- Clamps the outer ring of a servo motor's front bearing into its seat, so that the bearing locates the shaft.
- Bearing: 62 mm outside; the inner ring's shoulder is 36.6 mm across and must turn freely. The ring's rear face is the datum and stands 0.2 mm proud of the seat round it.
- Screws: three M4 from the front, on a 68 mm circle, 120° apart. Their tips end 4 mm behind the datum, and their heads can't be reached from behind.
- The shaft behind the bearing is up to 34 mm across.
- The winding's face is 5 mm behind the datum; the end piece leaves a 105 mm bore round the part.
- Load: 392 N axial, pushing the ring rearwards. About 80 °C, dry.
- 6,000 a year.

With only 5 mm before the winding there is no room for nuts, so the plate itself takes the thread. I make it 4 mm thick: one diameter of thread for M4, and 1 mm of air left behind it. The 392 N shared by three screws is 131 N each, which is little.

The 54 mm bore laps the outer ring by 4 mm all round and stays well clear of the turning inner ring. The outside is 82 mm, which leaves 5 mm of steel outside each thread. Because the ring stands 0.2 mm proud, the plate bears on it before it can touch the end piece, so the screws really do clamp the bearing.

A flat ring like this is blanked from S235 in one stroke. The three holes are then drilled and tapped in a jig, and the part is zinc plated.

CAD program (CadQuery, mm):

```python
"""Bearing retainer."""

from math import cos, radians, sin
import cadquery as cq

RETAINER_SCREW_R = 34
RETAINER_D = 82
RETAINER_BORE = 54
RETAINER_T = 4


def polar(r, angle):
    return r * cos(radians(angle)), r * sin(radians(angle))


RETAINER_HOLES = [polar(RETAINER_SCREW_R, 90 + 120 * k) for k in range(3)]

retainer = (
    cq.Workplane("XY")
    .circle(RETAINER_D / 2)
    .circle(RETAINER_BORE / 2)
    .extrude(RETAINER_T)
    .faces(">Z")
    .workplane(origin=(0, 0, RETAINER_T))
    .pushPoints(RETAINER_HOLES)
    .hole(4)
)

result = retainer
```
